Lower blade carrier of a guillotine shear for 3 mm sheet.

- Datum (mm): the lower cutting edge, at mid-length.
- Blade: 3264 x 70 x 20, in front of the edge. Its narrow faces slope 1 in 20. It has 21 holes of 17 at 160 pitch, 35 below the edge; their M12 screws reach 18.5 past the blade.
- Frame sides: 3440 apart.
- In front: a 10 mm deck, its top 30 below the edge; an 8 mm floor, its top 342 below; ribs at ±400 and ±1200.
- A 30 mm strut pushes the middle rearward with 19 kN, 239 below the edge. Two ties hold against it near ±1500.
- Load: 58.5 kN down anywhere along the edge; 94 kN at mid-length when the blade jams there.
- The upper blade passes as close as 0.07 behind the edge, so nothing may stand behind it.
- Sheets slide over it at edge level.
- Quantity: 60 a year.

The bed must carry 94 kN across 3440 mm and hold a blade to a gap of tenths of a millimetre. It is an upright S355 plate, 40 thick and 360 high, flame cut with stock on top.

- **Height:** taken alone, with the load in the middle, it sees 94 kN x 3440 / 4 = 81 kNm. With I = 118e6 mm⁴ through a screw hole that gives about 136 N/mm². At half the height it would pass 500, beyond the steel's yield.
- **Thickness:** the blade's seat leaves 21 mm in front of the blade, enough for the M12 screws to engage 18.5.
- **Ledge:** the blade's holes are too wide to locate it, so a ledge with the same 1 in 20 slope does.
- **Rear face:** it stays 1 mm in front of the cutting edge, clear of the upper blade.
- **Milling:** top and seat are milled after the frame is welded, since welding would bend a finished seat by more than the gap allows.

The model, in build123d:

```python
"""Bed plate."""

from build123d import *

PX = (1, 0, 0)
NY = (0, -1, 0)
PZ = (0, 0, 1)
ORIGIN = (0, 0, 0)
CUT = Mode.SUBTRACT


def spaced(count, pitch):
    return [(k - (count - 1) / 2) * pitch for k in range(count)]


TABLE_Z = 920
FRAME_X = 1720
BED_Y, BED_T, BED_Z = -41, 40, 560
BLADE_H = 70
BLADE_T = 20
BLADE_BEVEL = 1
BLADE_HOLES = [(x, 0, -BLADE_H / 2) for x in spaced(21, 160)]


def at(place, way=PZ, across=None):
    """A place whose z points that way."""
    return Location(Plane(origin=place, x_dir=across, z_dir=way))


def row(places, way=PZ, across=None):
    return [at(place, way, across) for place in places]


def bar(x0, x1, y0, y1, z0, z1, mode=Mode.ADD, frame=Pos()):
    with Locations(frame * Pos((x0 + x1) / 2, (y0 + y1) / 2, (z0 + z1) / 2)):
        Box(abs(x1 - x0), abs(y1 - y0), abs(z1 - z0), mode=mode)


def boss(d, length, places=(ORIGIN,), way=PZ, mode=Mode.ADD):
    with Locations(*row(places, way)):
        Cylinder(d / 2, length, align=(Align.CENTER, Align.CENTER, Align.MIN), mode=mode)


def drill(d, depth, places=(ORIGIN,), way=PZ):
    boss(d, depth, places, way, CUT)


def outline(plane, corners):
    """A sketch through corners (u, v) or (u, v, radius)."""
    with BuildSketch(plane) as sketch:
        with BuildLine():
            Polyline(*[corner[:2] for corner in corners], close=True)
        make_face()
        for u, v, radius in (corner for corner in corners if len(corner) == 3):
            fillet(sketch.vertices().sort_by_distance((u, v, 0))[0], radius)
    return sketch.sketch


def along_x(corners, x0, x1, mode=Mode.ADD):
    extrude(outline(Plane.YZ.offset(x0), corners), x1 - x0, dir=PX, mode=mode)


def blade_bar(length):
    """The blade's section, with its cutting edge on the x axis: both narrow faces fall away from their edges."""
    with BuildPart() as p:
        along_x([(0, 0), (-BLADE_T, -BLADE_BEVEL), (-BLADE_T, BLADE_BEVEL - BLADE_H), (0, -BLADE_H)], -length / 2, length / 2)
    return p.part


with BuildPart() as p:
    bar(-FRAME_X, FRAME_X, BED_Y, BED_Y + BED_T, BED_Z - TABLE_Z, 0)
    add(blade_bar(2 * FRAME_X), mode=CUT)
    bar(-FRAME_X, FRAME_X, -BLADE_T, 0, -BLADE_H / 2, 0, CUT)
    drill(12, -BED_Y, BLADE_HOLES, NY)

result = p.part
```
